- Hides the neck joint and its cables in the gap between a robot's torso and head. It stays still while the neck turns ±60° inside it.
- Datum: the neck's vertical axis, at the top of the shoulder beam.
- The beam has M3 threads 56 mm to the left and right of the axis.
- Two lined cable slots in the beam, in front and behind, reach 46 mm forward and back of the axis. They should open into the collar.
- The turning neck stays within 40 mm of the axis, and the cables beside it within 43 mm.
- A tilting motor crosses the axis higher up. Its lowest point is 92 mm above the beam. The collar is let down over this motor and its plug, which reaches 45 mm from the axis.
- Near the top, the torso's shell leaves 60 mm of room to each side.
- The head nods 30° down. The helmet's chin then dips in front of the collar, to 49 mm from the axis.
- 50 a year, black, no load.

Cables decide the bore. They hang up to 43 mm from the axis and come up through slots that reach 46 mm forward and back, so I make the inside 92 mm in diameter. It covers only the slots' outer corners, by about 1 mm, and just passes over the tilting motor's plug. With a 2 mm wall the outside is 96 mm, which leaves 12 mm to the torso's shell. The chin of a fully lowered head passes only 1 mm in front of it, so the wall can't grow outward.

The collar is 85 mm tall and stops 7 mm below the tilting motor, so it covers as much of the neck as it can without being touched.

A plain tube has nowhere for screws. Two ears at the foot, 11 mm wide and 2.5 mm thick, reach out to the threads and have 3.4 mm holes. They lie flat on the beam, outside the tube, where a driver reaches them from above.

Tube stock would need the ears joined on. Sintered in PA12 it is one piece, needs no tool at 50 a year, and is sanded and painted black.

CAD program (OpenSCAD, mm):

```openscad
// Neck collar, drawn where it stands in the robot: z = 0 is the floor and -y is forward.
// The neck's axis is at x = 0, y = 45, and the top of the shoulder beam at z = 1432.

$fn = 180;

SPINE_Y = 45;
CLEARANCE = 3.4;  // ISO 273, M3
BEAM_Z = 1418;
BEAM_T = 14;
COLLAR_D = 96;
COLLAR_TOP = 1517;
COLLAR_EAR = 56;
COVER_SEAT = 2.5;
COVER_BOSS = 11;
THIN_WALL = 2;

foot = BEAM_Z + BEAM_T;
r = COLLAR_D / 2;
eps = 0.1;

module ears() {
    linear_extrude(COVER_SEAT)
        hull()
            for (side = [-1, 1])
                translate([side * COLLAR_EAR, 0])
                    circle(d = COVER_BOSS);
}

module collar() {
    height = COLLAR_TOP - foot;
    difference() {
        union() {
            cylinder(r = r, h = height);
            ears();
        }
        translate([0, 0, -eps])
            cylinder(r = r - THIN_WALL, h = height + 2 * eps);
        for (side = [-1, 1])
            translate([side * COLLAR_EAR, 0, -eps])
                cylinder(d = CLEARANCE, h = COVER_SEAT + 2 * eps);
    }
}

translate([0, SPINE_Y, foot])
    collar();
```
